Background: the front frame of a 43 mm desk cube shows a small screen and closes the case. Depths count from its face, positions from the cube's axis.
- Screen module 31.5 x 33.7 x 2.05 mm, centred; picture 27.7 mm square, centred 1.4 above the axis. Foam frames on its rim push with about 6 N.
- The case starts 4.65 deep, with a rebate 41.1 mm square down to 5.65.
- A circuit board lies 5.5 deep, 1.2 thick. It must be clamped round four 2 mm screws on a 34 mm square, and located by 1.6 mm holes 17.4 left and right, 12.5 below the axis.
- Screw heads: 4 mm, 90°, flush.
- Three key flanges, 8.8 apart near the top, have their fronts 5.65 deep and need guiding.
- On the left, 2 up, the case has a 9.4 mm wide notch, to be closed down to 6.48 deep.
- 30,000 a year, in a mould without slides.

Every feature here can point straight back from the face, so a plain two-part mould does it, in ABS.

The face is 2 mm thick with a 29 mm window, set 1.4 mm high to match the picture. Ribs 1.2 mm thick leave the module 0.1 mm of play a side, and sloped mouths let it drop in. The three upper ribs end 5.5 mm deep, 0.15 mm before the key flanges, and so guide them.

Four corner bosses also end at 5.5 mm and clamp the board. With the rim at 4.5 mm, the outer seam stays 0.15 mm open and can't take the clamping force. The screws pass close to the module's corners, so their bores are 2.1 mm and keep a jaw on that side.

Two 1.4 mm pegs locate the board. A lip 0.9 mm thick and 1 mm high enters the rebate, and a tab on the left closes the notch.

The model, in CadQuery:

```python
"""Bezel."""

import math
import cadquery as cq

SIDE = 43.0
CORNER_R = 4.0
EDGE_R = 0.5
BEZEL_DEPTH = 4.5
WALL = 2.0
DRAFT = 0.6  # degrees, inside
FACE_DRAFT = 1.0  # degrees, on the rim and in the window
LIP_THICK, LIP_HIGH, LIP_PLAY, LEAD_IN = 0.9, 1.0, 0.15, 0.3
RIB, ROOT_R = 1.2, 0.6
MID = SIDE / 2
INNER = MID - WALL
INNER_R = CORNER_R - WALL
REBATE = LIP_THICK + LIP_PLAY
SLOPE = math.tan(math.radians(DRAFT))
WINDOW, WINDOW_R, WINDOW_UP, WINDOW_EDGE_R = 29.0, 2.0, 1.4, 0.3
DISPLAY_W, DISPLAY_H, DISPLAY_THICK = 31.5, 33.7, 2.05
DISPLAY_PLAY, DISPLAY_LEAD_IN = 0.1, 0.5
DISPLAY_GASKET_THICK = 0.5
FOAM_LEFT = 0.7  # what is left of a foam's thickness when it is fitted
DISPLAY_FRONT = WALL + DISPLAY_GASKET_THICK * FOAM_LEFT
SCREW_PITCH = 34.0
HEAD_D, HEAD_RIM, HEAD_SUNK = 4.0, 0.3, 0.1
SEAT_D, SEAT_EDGE_R = 4.4, 0.15
BOSS_R = 2.2
GUIDE_D, GUIDE_MOUTH, GUIDE_MOUTH_UP = 2.1, 1.3, 16.8  # the bezel's bores, open toward the display by less than a screw's width
SCREW_OFF = SCREW_PITCH / 2
BOSS_IN = SCREW_OFF - BOSS_R
BOARD_THICK = 1.2
POST_PITCH = 25.0
POST_D = 2.0
PEG_PITCH = 34.8
PEG_D = 1.4
BOARD_FRONT = BEZEL_DEPTH + LIP_HIGH
BOARD_BACK = BOARD_FRONT + BOARD_THICK
KEY_PITCH = 8.8
KEY_X = (-KEY_PITCH, 0.0, KEY_PITCH)
USB_H = 3.26
USB_UP = 2.0
PORT_W, PORT_H, PORT_TAB_THICK = 9.4, 3.7, 1.0
PLUG_ROOM_DEEP = WALL - REBATE  # depth of the recess round the case's notch; the tab's outer face is flush with its floor
USB_DEPTH = BOARD_BACK + USB_H / 2


def level(depth):
    """The plane that lies so far behind the front face."""
    return cq.Workplane("XY", origin=(0, 0, -depth))


def outline(grow=0.0):
    """The inside of the case's wall, grown outward."""
    side = 2 * (INNER + grow)
    return cq.Sketch().rect(side, side).vertices().fillet(INNER_R + grow)


def corner_blocks():
    """The four screw bosses, each filling its corner."""
    size = 2 * WALL + 2 * BOSS_R
    pitch = 2 * BOSS_IN + size
    return cq.Sketch().rarray(pitch, pitch, 2, 2).rect(size, size).reset().vertices().fillet(BOSS_R)


def flared(width, height, depth, amount, points=((0, 0),)):
    """Blocks that start at a depth and widen by the draft toward the back."""
    grow = 2 * amount * SLOPE
    return (
        level(depth + amount)
        .pushPoints(list(points))
        .rect(width + grow, height + grow)
        .extrude(amount, taper=DRAFT)
    )


pocket_w, pocket_h = DISPLAY_W + 2 * DISPLAY_PLAY, DISPLAY_H + 2 * DISPLAY_PLAY
inside = BOARD_FRONT - WALL

bezel = (
    level(BEZEL_DEPTH)
    .placeSketch(outline(WALL))
    .extrude(BEZEL_DEPTH, taper=FACE_DRAFT)
    .faces(">Z")
    .edges()
    .fillet(EDGE_R)
)

# Lip that enters the shell's rebate, and the hollow inside it
lip = (
    level(BOARD_FRONT)
    .placeSketch(outline(LIP_THICK))
    .extrude(LIP_HIGH)
    .faces("<Z")
    .edges()
    .chamfer(LEAD_IN)
)
hollow = (
    level(BOARD_FRONT)
    .placeSketch(outline())
    .extrude(inside, taper=DRAFT)
    .faces(">Z")
    .edges()
    .fillet(ROOT_R)
)
bezel = bezel.union(lip).cut(hollow)

# Ribs that locate the display; the ends of the top three guide the keys' flanges
reach = INNER + REBATE / 2  # the ribs and bosses end inside the wall
rib_w, rib_h = reach - pocket_w / 2, reach - pocket_h / 2
rib_y = reach - rib_h / 2
upright_ribs = (
    level(WALL)
    .pushPoints([(x, rib_y) for x in KEY_X] + [(-POST_PITCH / 2, -rib_y), (POST_PITCH / 2, -rib_y)])
    .rect(RIB, rib_h)
    .extrude(-inside, taper=DRAFT)
)
level_ribs = (
    level(WALL)
    .rarray(2 * reach - rib_w, POST_PITCH, 2, 2)
    .rect(rib_w, RIB)
    .extrude(-inside, taper=DRAFT)
)
lead_in = (  # lead-in for the display
    level(BOARD_FRONT)
    .rect(pocket_w + 2 * DISPLAY_LEAD_IN, pocket_h + 2 * DISPLAY_LEAD_IN)
    .extrude(2 * DISPLAY_LEAD_IN, taper=30)
)
bezel = bezel.union(upright_ribs).union(level_ribs).cut(lead_in)

# Bosses that clamp the board
bosses = (
    level(WALL)
    .placeSketch(corner_blocks())
    .extrude(-inside, taper=DRAFT)
    .intersect(level(WALL).placeSketch(outline(REBATE / 2)).extrude(-inside))
)
# Each boss has a jaw beside the display's corner, which keeps the module and the screw apart
mouths = [(0, -GUIDE_MOUTH_UP), (0, GUIDE_MOUTH_UP)]
bosses = (
    bosses.cut(flared(pocket_w, pocket_h, WALL, inside))
    .cut(flared(SCREW_PITCH, GUIDE_MOUTH, WALL, inside, mouths))
    # the jaws end short of the ribs' lead-in
    .cut(flared(SCREW_PITCH, 2 * GUIDE_MOUTH_UP, DISPLAY_FRONT + DISPLAY_THICK, WALL))
)
bezel = bezel.union(bosses)

# Two pegs that locate the board
peg_points = [(-PEG_PITCH / 2, -POST_PITCH / 2), (PEG_PITCH / 2, -POST_PITCH / 2)]
posts = level(WALL).pushPoints(peg_points).circle(POST_D / 2).extrude(-inside, taper=DRAFT)
pegs = (
    level(BOARD_FRONT)
    .pushPoints(peg_points)
    .circle(PEG_D / 2)
    .extrude(-BOARD_THICK)
    .faces("<Z")
    .edges()
    .chamfer(LEAD_IN)
)
bezel = bezel.union(posts).union(pegs)

# Tab that closes the USB notch
tab = (
    level(BEZEL_DEPTH)
    .center(PLUG_ROOM_DEEP - MID + PORT_TAB_THICK / 2, USB_UP)
    .rect(PORT_TAB_THICK, PORT_W - 2 * LIP_PLAY)
    .extrude(BEZEL_DEPTH - USB_DEPTH + PORT_H / 2, taper=DRAFT)
)
bezel = bezel.union(tab)

# Window
window = (
    level(WALL)
    .center(0, WINDOW_UP)
    .placeSketch(cq.Sketch().rect(WINDOW, WINDOW).vertices().fillet(WINDOW_R))
    .extrude(WALL, taper=-FACE_DRAFT)
)
bezel = (
    bezel.cut(window)
    .faces(">Z")
    .edges(cq.selectors.BoxSelector((-SCREW_OFF, -SCREW_OFF, -1), (SCREW_OFF, SCREW_OFF, 1)))
    .fillet(WINDOW_EDGE_R)
)

# Screw seats, with their mouths rounded
rim = HEAD_SUNK + HEAD_RIM - (SEAT_D - HEAD_D) / 2
bezel = (
    bezel.faces(">Z")
    .workplane(origin=(0, 0, 0))
    .rarray(SCREW_PITCH, SCREW_PITCH, 2, 2)
    .hole(SEAT_D, rim)
    .faces(">Z")
    .workplane(offset=-rim, origin=(0, 0, 0))
    .rarray(SCREW_PITCH, SCREW_PITCH, 2, 2)
    .cskHole(GUIDE_D, SEAT_D, 90)
    .faces(">Z")
    .edges("%CIRCLE")
    .edges(cq.selectors.RadiusNthSelector(0))
    .fillet(SEAT_EDGE_R)
)

result = bezel
```
